- Hidden ring that locks a bench vise's swivel by wedging upward inside the fixed base.
- Heights are from the bench top, radii from the swivel axis.
- Base: a turned cone, 20° from the axis, from radius 55.5 at height 19 to radius 59.5 at height 8. Below it the recess keeps radius 59.5.
- Two M10 screws come down from the vise's foot at radius 48, opposite each other. Their tips end at height 3.5.
- The underside of the foot's spigot is at height 20; stay at least 1 mm below it when locked.
- Slack, the ring drops 0.75 mm and must still clear the bench.
- A bolt head hangs in the middle, within radius 27.
- Each screw pulls with 2 kN by thumb, 3.7 kN if its bar is tapped tight.
- The gripping face runs dry.
- Yearly need: 8,000.

Each screw pulls at one point while the cone supports the ring all round, so the ring bends at its two tapped holes. Only 2.7 mm of metal is left between thread and cone at the top, because the screws stand close to the cone. I estimate a peak of 180 MPa there at 3.7 kN, still to be tested. That rules out brittle grey iron; ductile iron can yield a little instead of cracking.

The ring is sand cast on its flat back, with two 22 mm bosses standing inward from a plain band. It runs from height 3 to 18.5. That leaves 1.5 mm under the spigot and 3 mm over the bench, and gives the screws 15 mm of thread, one and a half diameters.

The cone is turned to the base's 20° and the 117 mm flange stays as cast, 1 mm clear of the recess. The cone is left unpainted for its friction.

The part in OpenSCAD (millimetres):

```openscad
// Clamp ring.

$fn = 192;

DRAFT = 1.5; // degrees; the mould parts level with the ring's flat back
STOCK = 2;
FILLET = 3;
BASE_BORE_R = 55.5;
CONE_TOP = 19;
CONE_ANGLE = 20; // the ring wedges into a cone under the bore, too blunt to stick
RING_IN_R = 47;
FLANGE_R = 58.5;
RING_BOTTOM = 3;
RING_TOP = 18.5;
BOSS_R = 11;
LOCK_X = 48;
M10 = 10;
TAPER = tan(CONE_ANGLE);
RING_R = BASE_BORE_R + (CONE_TOP - RING_TOP) * TAPER;
eps = 0.01;

// A solid of revolution about z, from the corners [r, z] of its half section.
module turned(corners) {
    rotate_extrude() polygon(corners);
}

// The points of an arc, without its last one, where the next arc begins.
function arc(centre, r, from, to) =
    let (n = ceil($fn * abs(to - from) / 360))
    [for (i = [0 : n - 1])
        let (a = from + (to - from) * i / n)
        centre + r * [cos(a), sin(a)]];

// The outline of the hollow at height z, drawn in by shrink: the bore, less two rounded-in bosses.
function hollow_outline(z, shrink) =
    let (
        bore_r = RING_IN_R - shrink,
        boss_r = BOSS_R + shrink,
        corner_r = 2 * FILLET - shrink,

        // centre of the corner rounding, touching both the bore and the boss
        from_axis = RING_IN_R - 2 * FILLET,
        from_boss = BOSS_R + 2 * FILLET,
        x = (pow(from_axis, 2) + pow(LOCK_X, 2) - pow(from_boss, 2)) / (2 * LOCK_X),
        y = sqrt(pow(from_axis, 2) - pow(x, 2)),
        to_bore = atan2(y, x),
        to_boss = atan2(y, LOCK_X - x),

        // half the outline, counterclockwise; the other half is the same, turned by 180 degrees
        half = concat(
            arc([0, 0], bore_r, to_bore, 180 - to_bore),
            arc([-x, y], corner_r, 180 - to_bore, 180 + to_boss),
            arc([-LOCK_X, 0], boss_r, to_boss, -to_boss),
            arc([-x, -y], corner_r, 180 - to_boss, 180 + to_bore)
        )
    )
    [for (side = [1, -1], p = half) [side * p.x, side * p.y, z]];

// A solid between two outlines with the same number of points, the lower one first.
module loft(lower, upper) {
    n = len(lower);
    polyhedron(
        points = concat(lower, upper),
        faces = concat(
            [[for (i = [0 : n - 1]) i]],
            [[for (i = [n - 1 : -1 : 0]) n + i]],
            [for (i = [0 : n - 1])
                let (j = (i + 1) % n)
                [i, n + i, n + j, j]]
        ),
        convexity = 6
    );
}

// The clamp ring with its machining stock; it narrows upward from its flat back.
module ring_casting() {
    top = RING_TOP + STOCK;
    draft = (top - RING_BOTTOM) * tan(DRAFT);
    over = eps * tan(DRAFT);
    difference() {
        turned([[0, RING_BOTTOM], [FLANGE_R, RING_BOTTOM], [FLANGE_R - draft, top], [0, top]]);
        loft(
            hollow_outline(RING_BOTTOM - eps, draft + over),
            hollow_outline(top + eps, -over)
        );
    }
}

module wedge() {
    turned([[0, 0], [RING_R + RING_TOP * TAPER, 0], [RING_R, RING_TOP], [0, RING_TOP]]);
}

module holes() {
    for (x = [-LOCK_X, LOCK_X])
        translate([x, 0, 0])
            cylinder(h = RING_TOP + STOCK, d = M10);
}

difference() {
    intersection() {
        ring_casting();
        wedge();
    }
    holes();
}
```
